Over the spinning blades of a mowing robot lies a roof that keeps cuttings out of the body and ties the housing's four walls together.

Measured from the cutter shaft (x across, y lengthwise) and from the ground:

- Side walls: inner faces at x ±225.5, with 5.5 mm holes at y ±60 and ±220, z 202.
- End walls: inner faces at y ±278.1, with 5.5 mm holes at x 0 and ±180, z 202. All these screws come from outside.
- A steel beam, 436 x 134 mm, lies on top with its underside at z 188.9. It carries the motor and the cutter, about 7 kg with its own weight, and is held by this roof alone, through M6 threads at x ±200, y ±40.
- The motor's 74 mm nose passes down through the roof. Its four M6 screws, on a 100 mm circle at 45 degrees to x and y, are driven from below.
- The body's floor is at z 220. Cooling air must escape beneath it.
- The hub turns up to z 156.
- The housing is lifted by hand, so keep this piece under 2 kg.

Yearly need: 100.

The beam carries the motor but ends 7.5 mm short of the side walls, so the roof has to pass their weight on to the walls, besides closing the space and holding the walls square. Half of the 7 kg, 34 N, acts at screws 25.5 mm from each side wall. Even if only a strip 80 mm wide bears it, the sheet sees about 18 MPa; 5052-H32 yields at 160 MPa or more, which leaves room for jolts. A shallow tray in 1.9 mm 5052 sheet is enough. It weighs about 1.5 kg; the same tray in steel would weigh about 4.3 kg and break the limit.

All four edges fold up by 25 mm, to z 212. That stiffens the sheet, gives each wall a face to screw to, and leaves 8 mm under the floor for the air. The flanges carry clinch nuts for M5, in 6.4 mm holes, so that the screws go in from outside with no loose nuts to hold. Neighbouring flanges stop 4.8 mm short of the corner, so they fold without touching.

The middle hole is 75 mm, 1 mm over the motor's nose, since the beam does the centring. Eight 6.6 mm holes pass the screws for motor and beam. The tray is powder coated.

The model, in FreeCAD:

```python
"""Cutter roof."""

import math
import FreeCAD as App
import Part
from FreeCAD import Vector

T_THIN = 1.9
CLEAR = {3: 3.4, 4: 4.5, 5: 5.5, 6: 6.6, 8: 8.5, 12: 13}  # clearance hole of each thread
CLINCH_HOLE = {5: 6.4, 6: 8.75}  # seats of self-clinching nuts
SHEET_PLAY = 1
SIDE_X = 225.5  # inner face of the side walls
BELLY_Z = 187
GUARD_Y = 280
ROOF_TOP, ROOF_SCREW_Z, ROOF_SCREW_X, ROOF_SCREW_Y = 212, 202, (-180, 0, 180), (-220, -60, 60, 220)
BEAM_SCREW = (200, 40)
CUTTER_PILOT = 74
CUTTER_PCD = 100
X, Y, Z = Vector(1, 0, 0), Vector(0, 1, 0), Vector(0, 0, 1)


def sin(degrees):
    return math.sin(math.radians(degrees))


def cos(degrees):
    return math.cos(math.radians(degrees))


def polar(r, degrees):
    return r * cos(degrees), r * sin(degrees)


CUTTER_HOLES = [polar(CUTTER_PCD / 2, 45 + 90 * k) for k in range(4)]
ROOF_HOLES = [(y, ROOF_SCREW_Z) for y in ROOF_SCREW_Y]
BEAM_HOLES = [(s * BEAM_SCREW[0], t * BEAM_SCREW[1]) for s in (1, -1) for t in (1, -1)]


def rounded_block(half, reach, bottom, top, radius):
    """A block centred on the z axis, with its two bottom edges along y rounded."""
    block = Part.makeBox(2 * half, 2 * reach, top - bottom, Vector(-half, -reach, bottom))
    edges = [e for e in block.Edges
             if abs(e.CenterOfMass.z - bottom) < 1e-6 and abs(e.CenterOfMass.y) < 1e-6]
    return block.makeFillet(radius, edges)


def folded(half, reach, t):
    """A sheet along y with both sides folded up. Its bends have an inner radius of one thickness."""
    outside = rounded_block(half, reach, BELLY_Z, ROOF_TOP, 2 * t)
    inside = rounded_block(half - t, reach + 1, BELLY_Z + t, ROOF_TOP + 1, t)
    return outside.cut(inside)


def corner_relief(t):
    """How far a flange stops short of the outside of the next one."""
    return 2 * t + SHEET_PLAY


def make_cutter_roof():
    w, length, relief = SIDE_X, GUARD_Y - T_THIN, corner_relief(T_THIN)
    sides = folded(w, length - relief, T_THIN)
    ends = folded(length, w - relief, T_THIN).rotated(Vector(0, 0, 0), Z, 90)
    roof = sides.fuse(ends).removeSplitter()

    holes = []
    for axis, places, d in (
        (X, [Vector(0, y, z) for y, z in ROOF_HOLES], CLINCH_HOLE[5]),
        (Y, [Vector(x, 0, ROOF_SCREW_Z) for x in ROOF_SCREW_X], CLINCH_HOLE[5]),
        (Z, [Vector(x, y, 0) for x, y in CUTTER_HOLES + BEAM_HOLES], CLEAR[6]),
        (Z, [Vector(0, 0, 0)], CUTTER_PILOT + SHEET_PLAY),
    ):
        for place in places:
            holes.append(Part.makeCylinder(d / 2, 2 * GUARD_Y, place - axis * GUARD_Y, axis))
    return roof.cut(holes)


result = make_cutter_roof()
Part.show(result)
```
